Please design the body of our keystone jack, 2,000,000 a year, V-0. Datum: centre of the plug face, z rearward, panel latch toward −y.
- Panel: 1.6 mm, cut-out 14.7 x 19.4, loaded from behind, freed by one finger under 20 N. Ports at 18.5 centres.
- Plug: RJ45, IEC 60603-7, top wall at y = 2.4; 75 N pull on its tab.
- Contact insert, slid in from behind: y = 2.45 to 6.85 (from 0.05 above z = 12), rails 12.3 wide, foot z = 1.7, contact tips z = 1.25. Side barbs reach x = ±6.75, tops at z = 15; a front barb 3 wide reaches y = −0.35, top at z = 13.8. It must not yield to 13 N toward +y.
- Board on it: 14.6 x 17.4 overall, centred on y = −1.6, underside z = 16.7. Punches of 100 N land at y = −7.9 and 4.7, x = ±1.95 and ±5.85; blade tails hang 1.3 below.
- Terminal block: seats at z = 19, spigot 14.6 x 17.4; side hooks reach x = ±7.8, tops at z = 16.9. Four lugs, x = ±5.2 to ±7.1, reach y = −10.6 and 7.4 and hang down to z = 18.3. The ends of its 8 wide channel, centred on y = −1.6, are open 1.7 high for tabs on our rim.

One moulding can do all of this if it draws along the plug's axis, so I use PC-ABS V0, tough enough for a sprung latch, with 0.5 degree draft and 0.95 walls round the rear pocket. Slides clear the latch teeth, the fixed catch and the barb windows.

The latch leaf is 0.95 thick at its root and 9.7 long. Its tip meets the nose after 1.64 mm, so the strain stays near 1.5·0.95·1.64/9.7² = 2.5 %, at about 9 N. The panel sits in a 1.8 gap between catches and shoulders.

The plug's tab bears on two shoulders 2.4 thick. The insert's rail feet touch the back wall without play. A slit at each back corner frees the side walls to spring over the barbs.

Three props stand midway between the near blades, clear of their tails, and take the punch with two ledges. Side ledges and two back ribs support the far row.

The model, in CadQuery:

```python
"""Housing."""

from math import radians, tan
import cadquery as cq

DRAFT = 0.5
SLOPE = tan(radians(DRAFT))
SIDES = (1, -1)
PLAY = 0.1
SNAP_PLAY = 0.15  # behind each barb, so that it still snaps at the end of the tolerance
NOSE_W, NOSE_D, NOSE_R = 14.5, 16, 0.3
BODY_W, BODY_D, BODY_Y, BODY_CHAMFER = 16.8, 19.6, -1.6, 0.5
CATCH_Z, SHOULDER_Z, RIM_Z = 8.3, 10.1, 19
FRONT, BACK = BODY_Y - BODY_D / 2, BODY_Y + BODY_D / 2
TAB_W, TAB_H, TAB_CHAMFER = 7.8, 1.7, 0.25
CHEEK_Y, ARCH_W, ARCH_Z, ARCH_R = -9.2, 12.6, 15.3, 1.2
SCOOP_X = 7.3
SCOOP_RIM = [(6.5, 10), (-0.6, 14), (-3.1, 13.5), (-4.3, 12.2), (-5.2, 10)]
SCOOP_FLOOR = [(3.5, 10), (0.3, 13.3), (-2.6, 13.1), (-4, 12), (-4.8, 10)]
LATCH_W, LATCH_TIP_W, LATCH_TIP_Z, GUSSET = 9.8, 8.6, 5.6, 0.4
LATCH_T = 0.95
LATCH_KNEE_Z = 12.5
LATCH_Y = -11.5  # the leaf bears on the cut-out's edge
LATCH_TIP_Y = (-10.4, -9.6)  # the tip leans in, so that this edge swings onto the teeth's ramps
TOOTH_Y, TOOTH_GAP, TOOTH_LAND = -12.3, 3.6, 0.4
CATCH_W, CATCH_H = 10, 1.7  # fixed catch opposite the latch
PLUG_W, PLUG_D, PLUG_WALL_Y, LEAD_IN = 11.9, 6.8, 2.4, 0.3
PLUG_STOP_Z, PLUG_STOP_W, PLUG_STOP_Y = 8.6, 7.2, -2.4
WIDE_SLOT, WIDE_SLOT_Y, NARROW_SLOT, NARROW_SLOT_Y, PLUG_CATCH_Z = 6.3, -5.8, 4.06, -7, 2.4
POCKET_W, POCKET_D, FLOOR_Z, BOARD_Z = 14.9, 17.7, 13.8, 16.7  # walls of 0.95 round the pocket
NOTCH_X, NOTCH_DEPTH, NOTCH_H = (5.1, 7.2), 0.3, 0.7
SIDE_LEDGE_X, FAR_LEDGE_Y = 6.45, (5.6, 7.2)  # the board's ledges
BACK_RIB_X, BACK_RIB_Y = (3.2, 4.1), 6.45  # two ribs between the carrier's rails bear the board's far edge
BRACE_X = 4.6  # a brace in each front corner stiffens the latch's root
BARB_WINDOW_Y, BARB_WINDOW_Z = 3.5, 11.6
CORNER_SLIT = 0.6  # it frees each side wall from the back wall, to spring over the carrier's barb
NEAR_LEDGE_Y, PROP_W = (-7.2, -3.6), 2  # two ledges and three props take the punch-down load of the near row
SEAT_X = 4.4  # two steps under the carrier's rails take that of the far row
FACE_T, BAR_W, BAR_T, BAR_Z = 1, 14, 1, 14.9  # wall before the carrier, and the bar that its front barb catches
CORING_X, CORING_Y = (4.3, 6.2), (-6.9, -5.5)
CARRIER_Y = PLUG_WALL_Y + PLAY / 2  # its seat behind the plug cavity
FRAME_W, FRAME_D, FRAME_H, RAIL_W, RAIL_Y = 11, 4.4, 15, 12.3, 0.4
HEAD_D = 2.4
WINDOW_Z = (-13.9, -6.1)
FRONT_BARB_Z = -2.9
SIDE_BARB_Z = (-3.8, -1.7)
BLADE_PITCH = 3.9
HOOK_W = 4.2
HOOK_X = 7.8
HOOK_Z = -2.1
HOOK_BARB_W = 1.3  # two barbs on each hook, so that a rib carries the housing's thin wall between them
HOOK_BARBS_Y = [s * (HOOK_W - HOOK_BARB_W) / 2 for s in SIDES]


def span(width, centre=0):
    return centre - width / 2, centre + width / 2


def times(s, values):
    return [s * v for v in values]


def slab(x, y, z, taper=0):
    """A block between two x, two y and two z; with a taper it narrows from the first z to the second."""
    plane = cq.Plane((sum(x) / 2, sum(y) / 2, z[0]), (1, 0, 0), (0, 0, z[1] - z[0]))
    return cq.Workplane(plane).rect(abs(x[1] - x[0]), abs(y[1] - y[0])).extrude(abs(z[1] - z[0]), taper=taper)


def across(points, x):
    """A side outline (y, z), extruded between two x."""
    return cq.Workplane("YZ", origin=(x[0], 0, 0)).polyline(points).close().extrude(x[1] - x[0])


def along(points, y):
    """A front outline (x, z), extruded between two y."""
    return cq.Workplane("XZ", origin=(0, y[0], 0)).polyline(points).close().extrude(y[0] - y[1])


def mirrored(half):
    """The whole of a symmetric outline."""
    return half + [(-u, v) for u, v in half[::-1]]


def housing_room():
    """What is open to the rear: the pocket with its ledges, the carrier's channel and the room for the plug's tab."""
    head_y = CARRIER_Y - HEAD_D - PLAY
    room = slab(span(POCKET_W), span(POCKET_D, BODY_Y), (RIM_Z, FLOOR_Z), DRAFT)
    ledge = (FLOOR_Z, BOARD_Z)
    room = room.cut(slab(span(BAR_W), (head_y - BAR_T, head_y), (FLOOR_Z, BAR_Z)))
    for s in SIDES:
        corner = [(BRACE_X, -POCKET_D / 2), (BODY_W / 2, -POCKET_D / 2), (BODY_W / 2, NEAR_LEDGE_Y[0]), (SIDE_LEDGE_X, NEAR_LEDGE_Y[0])]
        brace = (
            cq.Workplane("XY", origin=(0, BODY_Y, FLOOR_Z))
            .polyline([(s * x, y) for x, y in corner])
            .close()
            .extrude(BOARD_Z - FLOOR_Z)
        )
        room = room.cut(brace)
        for t, ends in zip(SIDES, (FAR_LEDGE_Y, NEAR_LEDGE_Y)):
            room = room.cut(slab((s * SIDE_LEDGE_X, s * BODY_W / 2), [BODY_Y + y for y in ends], ledge))
            room = room.union(slab(times(s, NOTCH_X), span(2 * NOTCH_DEPTH, BODY_Y + t * POCKET_D / 2), (RIM_Z, RIM_Z - NOTCH_H - PLAY)))
        room = room.union(slab(times(s, CORING_X), CORING_Y, (FLOOR_Z, PLUG_CATCH_Z), DRAFT))
    rib_grow = SLOPE * (BOARD_Z - FACE_T)
    grow = rib_grow + PLAY / 2
    back = CARRIER_Y + FRAME_D - SLOPE * WINDOW_Z[0]  # the rails' feet bear on this wall, so that the carrier doesn't give way to a plug
    room = room.union(slab(span(RAIL_W + 2 * grow), (CARRIER_Y + RAIL_Y - grow, back), (BOARD_Z, FACE_T), DRAFT))
    room = room.union(slab(span(FRAME_W + 2 * grow), (CARRIER_Y - grow, CARRIER_Y + FRAME_D / 2), (BOARD_Z, FACE_T), DRAFT))
    for s in SIDES:
        room = room.cut(slab((s * SEAT_X, s * BODY_W / 2), (0, BACK), (FACE_T, BOARD_Z - FRAME_H)))
        rib_x = (BACK_RIB_X[0] - rib_grow, BACK_RIB_X[1] + rib_grow)
        room = room.cut(slab(times(s, rib_x), (BACK_RIB_Y - rib_grow, BACK + rib_grow), (FACE_T, BOARD_Z), DRAFT))
    grow = SLOPE * (FLOOR_Z - PLUG_CATCH_Z)
    return room.union(
        slab(span(WIDE_SLOT + 2 * grow), (NARROW_SLOT_Y - grow, PLUG_WALL_Y - PLUG_D + 3 * grow), (FLOOR_Z, PLUG_CATCH_Z), DRAFT)
    )


def barb_windows():
    """Two windows in the back wall, under the ledges that the carrier's side barbs catch, each with a slit up to the rim."""
    wall, ledge_z = POCKET_W / 2, BOARD_Z + SIDE_BARB_Z[1] + SNAP_PLAY + PLAY / 2
    windows = cq.Workplane("XZ", origin=(0, BACK, 0))
    for s in SIDES:
        for inner, top, depth in ((RAIL_W / 2 - PLAY, ledge_z, BACK - BARB_WINDOW_Y), (wall - CORNER_SLIT, RIM_Z + PLAY, BACK - BACK_RIB_Y)):
            windows = (
                windows.moveTo(s * (inner + wall) / 2, (BARB_WINDOW_Z + top) / 2)
                .rect(wall - inner, top - BARB_WINDOW_Z)
                .extrude(depth, taper=DRAFT)
            )
    return windows


def panel_latch():
    """The leaf that hangs from the front wall, with its two ramped teeth."""
    root = FRONT + SLOPE * (RIM_Z - ARCH_Z)
    outer, inner = [(y, LATCH_TIP_Z) for y in LATCH_TIP_Y]
    latch = across([(root, ARCH_Z), (LATCH_Y, SHOULDER_Z), (LATCH_Y, CATCH_Z), outer, inner,
                    (root + LATCH_T + SLOPE * (ARCH_Z - CATCH_Z), CATCH_Z), (root + LATCH_T, ARCH_Z)], span(ARCH_W))
    for s in SIDES:
        tooth = [outer, (TOOTH_Y, CATCH_Z - TOOTH_LAND), (TOOTH_Y, CATCH_Z), (LATCH_Y, CATCH_Z)]
        latch = latch.union(across(tooth, (s * TOOTH_GAP / 2, s * LATCH_W / 2)))
    front = mirrored([(LATCH_TIP_W / 2, LATCH_TIP_Z), (LATCH_W / 2 - PLAY, LATCH_KNEE_Z), (LATCH_W / 2, ARCH_Z - GUSSET), (LATCH_W / 2 + GUSSET, ARCH_Z)])
    return latch.intersect(along(front, (TOOTH_Y, 0)))


lean = SLOPE * (RIM_Z - SHOULDER_Z)

# Rear body with its rounded cheeks
housing = (
    cq.Workplane("YZ", origin=(-BODY_W / 2, 0, 0))
    .moveTo(CHEEK_Y, SHOULDER_Z)
    .lineTo(BACK - lean, SHOULDER_Z)
    .lineTo(BACK, RIM_Z)
    .lineTo(FRONT, RIM_Z)
    .lineTo(FRONT + SLOPE * (RIM_Z - ARCH_Z), ARCH_Z)
    .tangentArcPoint((CHEEK_Y, SHOULDER_Z), relative=False)
    .close()
    .extrude(BODY_W)
    .intersect(along(mirrored([(BODY_W / 2 - lean, SHOULDER_Z), (BODY_W / 2, RIM_Z)]), (FRONT, BACK)))
)
housing = housing.edges().filter(lambda e: e.BoundingBox().zlen > 1).chamfer(BODY_CHAMFER)

# Arch round the latch
root = NOSE_D / 2 - PLAY
arch = along(mirrored([(ARCH_W / 2, SHOULDER_Z), (ARCH_W / 2 - NOSE_R, ARCH_Z)]), (-root - NOSE_D, -root))
housing = housing.cut(arch.edges("|Y and >Z").fillet(ARCH_R))

# Finger scoops; from their roofs two slits run up to the ledges for the block's hook
for s in SIDES:
    edges = []
    for outline, x in ((SCOOP_RIM, BODY_W / 2), (SCOOP_FLOOR, SCOOP_X)):
        points = [cq.Vector(s * (x + SLOPE * (z - SHOULDER_Z)), y, z) for y, z in outline]
        edges.append(
            cq.Wire.assembleEdges([
                cq.Edge.makeLine(points[-1], points[0]),
                cq.Edge.makeLine(points[0], points[1]),
                cq.Edge.makeSpline(points[1:]),
            ])
        )
    housing = housing.cut(cq.Workplane(obj=cq.Solid.makeLoft(edges, True)))
    for y in HOOK_BARBS_Y:
        housing = housing.cut(
            slab((s * SCOOP_X, s * (HOOK_X + SNAP_PLAY)), span(HOOK_BARB_W + 4 * PLAY, BODY_Y + y), (SHOULDER_Z, RIM_Z + HOOK_Z + SNAP_PLAY), DRAFT)
        )

# Nose
grow = 2 * SLOPE * (FLOOR_Z - SHOULDER_Z)
nose = (
    cq.Workplane(cq.Plane((0, 0, FLOOR_Z), (1, 0, 0), (0, 0, -1)))
    .placeSketch(cq.Sketch().rect(NOSE_W + grow, NOSE_D + grow).vertices().fillet(NOSE_R))
    .extrude(FLOOR_Z, taper=DRAFT)
)
housing = housing.union(nose)

# Rim tabs, fixed catch and latch
for s in SIDES:
    tab = slab(times(s, (POCKET_W / 2, BODY_W / 2)), span(TAB_W, BODY_Y), (RIM_Z, RIM_Z + TAB_H))
    housing = housing.union(tab.edges("|Y and >Z").chamfer(TAB_CHAMFER))
catch = [(root, LATCH_TIP_Z), (NOSE_D / 2 + CATCH_H, CATCH_Z - TOOTH_LAND), (NOSE_D / 2 + CATCH_H, CATCH_Z), (root, CATCH_Z)]
housing = (
    housing.union(across(catch, span(CATCH_W)))
    .union(panel_latch())
    .cut(housing_room())
    .cut(barb_windows())
)
for x in (-BLADE_PITCH, 0, BLADE_PITCH):
    housing = housing.union(slab(span(PROP_W, x), (-NOSE_D / 2, NARROW_SLOT_Y - PLAY), (FLOOR_Z, BOARD_Z)))

# Plug cavity with its lead-in, latch slots, and the room behind the plug's stop
grow = 2 * SLOPE * (PLUG_STOP_Z - PLUG_CATCH_Z)
middle = PLUG_WALL_Y - PLUG_D / 2
behind = (PLUG_STOP_Z, BOARD_Z + FRONT_BARB_Z + SNAP_PLAY)
housing = (
    housing.cut(slab(span(PLUG_W + grow), span(PLUG_D + grow, middle), (0, PLUG_STOP_Z), DRAFT))
    .cut(slab(span(PLUG_W + grow + 2 * LEAD_IN), span(PLUG_D + grow + 2 * LEAD_IN, middle), (0, 2 * LEAD_IN), 45))
    .cut(slab(span(WIDE_SLOT), (WIDE_SLOT_Y, middle), (0, PLUG_CATCH_Z)))
    .cut(slab(span(NARROW_SLOT), (NARROW_SLOT_Y, middle), (0, PLUG_CATCH_Z)))
    .cut(slab(span(PLUG_STOP_W), (PLUG_WALL_Y - PLUG_D + PLAY, middle), behind, DRAFT))
    .cut(slab(span(PLUG_W - PLAY), (PLUG_STOP_Y, PLUG_WALL_Y), behind, DRAFT))
)

result = housing
```
